Six high-voltage diodes stand in a row on a rectifier. A small link joins the poles of three neighbours, and a second one joins the other three.

- Poles: M4 threads in one line, 30 mm apart, under pan heads 8 mm in diameter.
- Current: 1.4 A DC in all.
- Voltage between the two links: 5.4 kV. Their nearest screws are 30 mm apart, and at least 15 mm of air must remain between the links.
- No sharp corners, which would start a discharge. The joints must stay good for years in workshop air.
- 400 links a year.

For 1.4 A almost any strip would do, so handling and voltage decide the size. I use 1 mm copper, 12 mm wide. That gives the 8 mm screw heads a full seat, and the 7.5 mm² left beside a hole carries only 0.2 A/mm².

The link is 72 mm long, which is two pitches plus 6 mm beyond each outer screw. Two links in line then stay 30 - 12 = 18 mm apart. Corners of 5 mm radius make the ends almost round.

Three 4.5 mm holes at 30 mm pitch leave some play for the diodes' positions. The blanks are laser cut, tumbled to take the edges off, and nickel-plated so that the contact faces don't oxidise.

The part in build123d (millimetres):

```python
"""Rectifier bus. Joins the three cathodes, or the three anodes."""

from build123d import *

def grid(us, vs):
    return [(u, v) for u in us for v in vs]


def row(count, pitch, middle=0):
    return [middle + (k - (count - 1) / 2) * pitch for k in range(count)]


CLEAR = {3: 3.4, 4: 4.5, 5: 5.5, 6: 6.6, 8: 9, 10: 11, 12: 13.5}
STRAP_T = 1
DIODE_PITCH = 30


def pad(size, start, end, at=((0, 0),), on=Plane.XY, r=0, mode=Mode.ADD):
    with BuildSketch(on.offset(start)) as s:
        with Locations(*at):
            RectangleRounded(*size[:2], r) if r else Rectangle(*size[:2])
    extrude(s.sketch, end - start, dir=on.z_dir, mode=mode)


def boss(d, start, end, at=((0, 0),), on=Plane.XY, mode=Mode.ADD):
    with BuildSketch(on.offset(start)) as s:
        with Locations(*at):
            Circle(d / 2)
    extrude(s.sketch, end - start, dir=on.z_dir, mode=mode)


def holes(d, start, end, at=((0, 0),), on=Plane.XY):
    boss(d, start, end, at, on, Mode.SUBTRACT)


with BuildPart() as p:
    pad((2 * DIODE_PITCH + 12, 12), 0, STRAP_T, r=5)
    holes(CLEAR[4], 0, STRAP_T, grid(row(3, DIODE_PITCH), (0,)))

result = p.part
```
